A spring of 8 N holds a shaking aluminium carrier down on its supports, and this piece lies between the two, so that the spring stands still while the carrier slides under it. A fixed 6 mm pin passes through spring, piece and a slot 6.1 mm wide and 16 mm long in the carrier; the carrier moves 1.5 mm either way along the slot at up to 750 rpm, and at mid-stroke its flat surface ends 11.5 mm from the pin's axis on the nearest side. The spring is 6.8 mm inside and 8.2 outside, there is 3 mm of height for the piece, the carrier is warm from a heated block above it, and no lubricant is allowed; 800 are needed a year.

This is a dry thrust washer, so I take PTFE, in the bearing grade with 25 % carbon, and turn it from rod.

The bore is 6.2 mm: the pin keeps the ring in place, and the spring's wire still lands fully on it. The thickness of 3 mm spreads the load from the narrow wire.

The outside is 18 mm. With 1.5 mm of movement it reaches 10.5 mm from the pin, inside the 11.5 mm that the carrier offers. It also bears on about 6 mm of metal on each side of the slot.

Some 145 mm² remain in contact, so the pressure is 8 / 145 = 0.055 MPa. The sliding speed peaks at 1.5 x 78.5 = 118 mm/s. Both are low for this material. The outer edges have a 0.3 mm chamfer, so that no sharp rim scrapes the carrier.

CAD program (build123d, mm):

```python
"""Top glide. The hold-down spring presses it on the carrier, which then can't rock off its glides."""

from build123d import *

LEAD_IN = 0.3
TOP_GLIDE_D = 18
TOP_GLIDE_T = 3
CUT = Mode.SUBTRACT
BELOW = (Align.CENTER, Align.CENTER, Align.MAX)
WAYS = {"+x": (1, 0, 0), "-x": (-1, 0, 0), "+y": (0, 1, 0), "-y": (0, -1, 0), "+z": (0, 0, 1), "-z": (0, 0, -1)}


def on(face, level, points):
    """Seats on the face that looks toward `face` at `level`; points give the other two coordinates."""
    k = "xyz".index(face[1])
    return [Location(Plane((*p[:k], level, *p[k:]), z_dir=WAYS[face])) for p in points]


def shape(points, mode=Mode.ADD):
    Polygon(*points, align=None, mode=mode)


def drill(seats, d, depth):
    with Locations(seats):
        Cylinder(d / 2, depth, align=BELOW, mode=CUT)


def turned(profile):
    """The half section of a round piece, from (radius, z) corners."""
    with BuildSketch(Plane.XZ) as half:
        shape(profile)
    return half.sketch


d = TOP_GLIDE_D
bore = 6.2
length = TOP_GLIDE_T

c = LEAD_IN
with BuildPart() as tube:
    revolve(turned([(0, 0), (d / 2 - c, 0), (d / 2, c), (d / 2, length - c), (d / 2 - c, length), (0, length)]))
    drill(on("+z", length, [(0, 0)]), bore, length)

result = tube.part
```
